Design the holder for two forward-facing lamps on one side of a small tracked robot; each robot has a pair, so 2,000 are made a year. The lamp holders snap into 8 mm holes, have 10 mm bezels and need 10 mm free behind the panel. It screws to the inner face of an upright side frame, 54 mm from the robot's centre line, through two 3.4 mm holes for M3 screws with nuts. These lie on a level line 4 and 10.7 mm behind the frame's front edge. The top of a wheel axle's washer, on the same face, is 7 mm below that line. Up to 42 mm from the centre line a sloping plate begins 10 mm behind that edge, and beside the frame 16 mm behind it; the tracks reach 14 mm ahead of the edge. A chair leg may push the free end back with 20 N.

One bend does the job: a face across the front for the lamps, and a leg back along the frame for the screws. It is laser cut from 2 mm 5052-H32 and folded at a 2 mm inside radius. The outline is symmetrical about its mid-height, so the same piece turned over serves the other side.

The face stands 4.5 mm ahead of the frame's edge. That leaves over 12 mm behind it for the lamps, while the tracks still reach further forward and take most knocks.

The lamp holes are 14.5 mm apart, which leaves 4.5 mm between bezels. The 13.5 mm height keeps the leg 0.25 mm above the axle's washer and leaves 2.75 mm of metal above and below each hole, and this is the weak section. A 20 N push on the free end, 22.5 mm from the outer hole, gives 450 / (5.5 x 2² / 6) = 123 MPa, against about 190 MPa yield. The free corners are rounded to 3 mm.

The model, in FreeCAD:

```python
"""Lamp bracket. Its front is the underside; x runs from the robot's centre line outward, and y = 0 is its mid-height.
BRACKET_X and the first figure of each screw are places along the robot, where the frame's front edge is at -78 and
-82.5 is 4.5 ahead of it. BRACKET_Z is the height above the floor."""

import math
import FreeCAD as App
import Part
from FreeCAD import Vector

T = 2  # sheet
BEND_R = 2
BEND_OUT = BEND_R + T
CORNER = 1.5
M3_HOLE = 3.4
FRAME_Y = 56  # outer face of a side frame
INSIDE_Y = FRAME_Y - T
WEB_HALF = INSIDE_Y - BEND_OUT  # from the centre line to the start of the bend
BRACKET_X, BRACKET_Z, BRACKET_H, BRACKET_END_Y, BRACKET_LEG_L = -82.5, 60, 13.5, 19, 15
LAMP_D, LAMP_Y = 8, (27, 41.5)
BRACKET_SCREWS = [(-74, BRACKET_Z), (-67.3, BRACKET_Z)]


def point(x, z):
    return Vector(x, -BRACKET_H / 2, z)


def bend_middle(radius):
    """The point halfway round the bend."""
    d = radius * math.sqrt(0.5)
    return point(WEB_HALF + d, BEND_OUT - d)


# the folded sheet, seen from its side
leg_end = BEND_OUT + BRACKET_LEG_L
web_outer, web_inner = point(WEB_HALF, 0), point(WEB_HALF, T)
leg_outer, leg_inner = point(INSIDE_Y, BEND_OUT), point(INSIDE_Y - T, BEND_OUT)
end_outer, end_inner = point(INSIDE_Y, leg_end), point(INSIDE_Y - T, leg_end)
web_end_outer, web_end_inner = point(BRACKET_END_Y, 0), point(BRACKET_END_Y, T)
profile = Part.Wire([
    Part.LineSegment(web_end_outer, web_outer).toShape(),
    Part.Arc(web_outer, bend_middle(BEND_OUT), leg_outer).toShape(),
    Part.LineSegment(leg_outer, end_outer).toShape(),
    Part.LineSegment(end_outer, end_inner).toShape(),
    Part.LineSegment(end_inner, leg_inner).toShape(),
    Part.Arc(leg_inner, bend_middle(BEND_R), web_inner).toShape(),
    Part.LineSegment(web_inner, web_end_inner).toShape(),
    Part.LineSegment(web_end_inner, web_end_outer).toShape(),
])
bracket = Part.Face(profile).extrude(Vector(0, BRACKET_H, 0))

# the corners of both ends are the only edges as long as the sheet is thick
corners = [e for e in bracket.Edges if abs(e.Length - T) < 1e-6]
bracket = bracket.makeFillet(2 * CORNER, corners)

holes = [Part.makeCylinder(LAMP_D / 2, T + 2, Vector(y, 0, -1)) for y in LAMP_Y]
holes += [Part.makeCylinder(M3_HOLE / 2, T + 2, Vector(INSIDE_Y - T - 1, 0, x - BRACKET_X), Vector(1, 0, 0))
          for x, _ in BRACKET_SCREWS]
bracket = bracket.cut(holes)

result = bracket
Part.show(result)
```
